Floor of a benchtop instrument, carrying its electrics. Datum (mm): x from centreline, positive to the right seen from the front, y forward from the rear panel's inner face, z up from the floor's underside.

- Feet: M4 from below, (±88,50), (±88,420); 18.75 kg stands on them.
- Supply: M4, x=25/115, y=167.5/367.5; its 127×295 case, centred on these, lies on the floor.
- Two boards: M3 standoffs, 110×90 round (-70,180), (-70,300).
- Controller standoffs: (-132,95), (-42,95), (38,95), (38,37), (-111,31), (-44,9).
- Earth stud: (110,70).
- Side panels 286 apart; ST4.2 at y/z 435/55, 55/75, 340/133, 55/133, 435.5/118.3, 408/133.5. Deck screws into threads: 270/133, 105/133.
- Rear, x/z: switch 30×22 at 112/53; inlet 31×23 at 112/23, M3 ±21; fuses 12 across, flats 11, at 70/53, 70/22; serial 19×11 at -69/49, M3 ±12.5; network 17×19 at -98/46.5; USB 17×23 at -122.5/48.5, 29×43 at 28.5/37.5. Panel screws M4, ±45/9. The panel's air slots lie within 18×16 at -69.5/19 and -103.5/19, and over x=±73.5 from z=74 up.
- Deck underside: z=116.

Cooling air enters through the front floor. 3,000 a year.

Everything bolts to one floor, and the rear sockets and side panels need walls square to it. That makes a tray: 1.2 mm galvanised steel, turret-punched and bent up on three sides, with the front left open. At 3,000 a year it needs no press tool of its own.

Every bend has the same 1.2 mm inside radius. Plain sheet would give an M4 screw under two turns of thread, so the threads sit in drawn collars 2.5 mm long, about three and a half turns. Each foot carries 18.75 × 9.81 / 4 = 46 N.

The fuse holes have flats 11.2 mm apart, so a holder cannot turn while its nut is tightened. The rear wall ends at z = 114, 2 mm under the deck. Eight windows of 30 × 22 mm near the front edge let in air. They measure 5,280 mm², but the supply covers the last 11 mm of two of them, which leaves about 4,670 mm² open.

CAD program (CadQuery, mm):

```python
"""Chassis.

Here y runs towards the rear, and the rear panel's inner face is at y = 545: the brief's y is 545 less this one.
The part is drawn with the floor's underside at z = 0, but the heights listed below start at the bench, FLOOR_Z lower.
"""

import cadquery as cq

REAR = 548
WALL = 3
FACE_TILT = 38
FACE = cq.Location((0, 62.5, 179), (FACE_TILT, 0, 0))
FEET = [(x, y) for x in (-88, 88) for y in (125, 495)]
BRACKET = -19
BRACKET_SCREWS = [(12, 42), (43, 47)]  # for the display's bracket: distance up the instrument's slanted front, and depth behind the bracket's plate
SWITCH, INLET, INLET_EARS, FUSES = (112, 73), (112, 43), 42, [(70, 73), (70, 42)]
SERIAL = (-69, 69)
NETWORK = (-98, 66.5)
USB_PAIR = (-122.5, 68.5)
DONGLE_WELL, LOW_VENTS = (28.5, 57.5), [(-69.5, 39), (-103.5, 39)]
REAR_SCREWS = [(-45, 29), (45, 29)]
SHEET, LEAD = 1.2, 2  # sheet and bend radius; flat between a plate and its bends
FLOOR_Z, CHASSIS_X, CHASSIS_Y, CHASSIS_TOP, DECK_Z = 20, 143, (85, 522), 163, 136
LOW_SCREWS, DECK_SCREWS, FRAME_SCREWS = [(110, 75), (490, 95)], [(205, 153), (490, 153)], [(275, 153), (440, 153)]  # y, z
SUPPLY_AT = (70, 277.5)
SUPPLY_THREADS = [(x, y) for x in (-45, 45) for y in (-100, 100)]
SUPPLY_SCREWS = [(SUPPLY_AT[0] + x, SUPPLY_AT[1] + y) for x, y in SUPPLY_THREADS]
EARTH = (110, 475)
AMPLIFIERS = [(-70, 245), (-70, 365)]
AMPLIFIER_HOLES = [(x, y) for x in (-55, 55) for y in (-45, 45)]
CONTROLLER_AT = (-47, 494)
CONTROLLER_HOLES = [(-85, -44), (85, -44), (85, 14), (-64, 20), (3, 42), (5, -44)]
FORE = (0, -1, 0)
SIDES = (-1, 1)


def clearance(d):
    return {3: 3.4, 4: 4.5, 5: 5.5}[d]


def collar_height(d):
    return 1.1 if d == 3 else 1.3


def window(size, spots, on="XY"):
    return cq.Workplane(on).pushPoints(spots).rect(*size).extrude(SHEET)


def holes(d, spots, on="XY"):
    return cq.Workplane(on).pushPoints(spots).circle(d / 2).extrude(SHEET)


def collars(body, d, spots, on="XY", way=1):
    """Tapped collars, drawn through the sheet that starts at the plane."""
    high = way * (SHEET + collar_height(d))
    outside = cq.Workplane(on).pushPoints(spots).circle((d + SHEET) / 2).extrude(high)
    thread = cq.Workplane(on).pushPoints(spots).circle(d / 2).extrude(high)
    return body.union(outside).cut(thread)


def flange(y0, y1, out, high, t, turn=0):
    """A wall of sheet, bent up at x = out from y0 to y1, and turned about z."""
    root = flat_to(out, t)
    return (
        cq.Workplane("XZ", origin=(0, y0, 0))
        .moveTo(root, 0)
        .lineTo(out - 2 * t, 0)
        .tangentArcPoint((out, 2 * t), relative=False)
        .lineTo(out, high)
        .lineTo(out - t, high)
        .lineTo(out - t, 2 * t)
        .tangentArcPoint((out - 2 * t, t), relative=False)
        .lineTo(root, t)
        .close()
        .extrude(y0 - y1)
        .rotate((0, 0, 0), (0, 0, 1), turn)
    )


def flat_to(out, t=SHEET):
    """Where a plate ends, whose flange stands at out."""
    return out - 2 * t - LEAD


FRONT_SCREWS = [(FACE * cq.Location((0, v, BRACKET - w))).toTuple()[0][1:] for v, w in BRACKET_SCREWS]
SIDE_SCREWS = LOW_SCREWS + DECK_SCREWS + FRONT_SCREWS
REAR_WALL = cq.Plane(origin=(0, REAR - WALL, -FLOOR_Z), xDir=(1, 0, 0), normal=FORE)
STANDOFFS = [(x + u, y + v) for x, y in AMPLIFIERS for u, v in AMPLIFIER_HOLES]
TALL_STANDOFFS = [(CONTROLLER_AT[0] + u, CONTROLLER_AT[1] + v) for u, v in CONTROLLER_HOLES]
INLET_SCREWS = [(INLET[0] + s * INLET_EARS / 2, INLET[1]) for s in SIDES]
JACK_THREADS = [(-12.5, 0), (12.5, 0)]  # D-sub 9
JACK_SCREWS = [(SERIAL[0] + x, SERIAL[1]) for x, y in JACK_THREADS]
FUSE_D, FUSE_FLATS = 12, 11

half, (front, back) = flat_to(CHASSIS_X), CHASSIS_Y

body = (
    cq.Workplane("XY", origin=(0, front, 0))
    .box(2 * half, flat_to(REAR - WALL) - front, SHEET, centered=(True, False, False))
    .union(flange(front, back, CHASSIS_X, CHASSIS_TOP - FLOOR_Z, SHEET))
    .union(flange(-back, -front, CHASSIS_X, CHASSIS_TOP - FLOOR_Z, SHEET, 180))
    .union(flange(-half, half, REAR - WALL, DECK_Z - 2 - FLOOR_Z, SHEET, 90))
)

side_holes = (
    cq.Workplane("YZ")
    .pushPoints([(y, z - FLOOR_Z) for y, z in SIDE_SCREWS])
    .circle(clearance(4) / 2)
    .extrude(CHASSIS_X, both=True)
)
body = body.cut(side_holes)
for s in SIDES:
    inner_face = cq.Plane.named("YZ", (s * (CHASSIS_X - SHEET), 0, 0))
    body = collars(body, 4, [(y, z - FLOOR_Z) for y, z in FRAME_SCREWS], inner_face, s)

body = (
    body.cut(holes(clearance(4), SUPPLY_SCREWS))
    .cut(holes(4.2, STANDOFFS + TALL_STANDOFFS))
    .cut(holes(4, [EARTH]))
)
body = collars(body, 4, FEET)
body = body.cut(window((30, 22), [(34 * (k - 1.5), y) for k in range(4) for y in (104, 130)]))  # air inlet

for spot, size in (
    (SWITCH, (30, 22)),
    (INLET, (31, 23)),
    (NETWORK, (17, 19)),
    (USB_PAIR, (17, 23)),
    (SERIAL, (19, 11)),
    (DONGLE_WELL, (29, 43)),
    *((v, (20, 16)) for v in LOW_VENTS),
):
    body = body.cut(window(size, [spot], REAR_WALL))
body = body.cut(holes(3.2, JACK_SCREWS, REAR_WALL))

# flats keep the fuse holders from turning
fuse_holes = holes(FUSE_D + 0.2, FUSES, REAR_WALL).intersect(
    window((FUSE_FLATS + 0.2, 2 * FUSE_D), FUSES, REAR_WALL)
)
body = body.cut(fuse_holes)

vents = [((k - 8.25 + row % 2 / 2) * 8, 97 + 7 * row) for k in range(17) for row in range(5)]
body = body.cut(holes(3.5, vents, REAR_WALL))
body = collars(body, 4, REAR_SCREWS, REAR_WALL)
body = collars(body, 3, INLET_SCREWS, REAR_WALL)

result = body
```
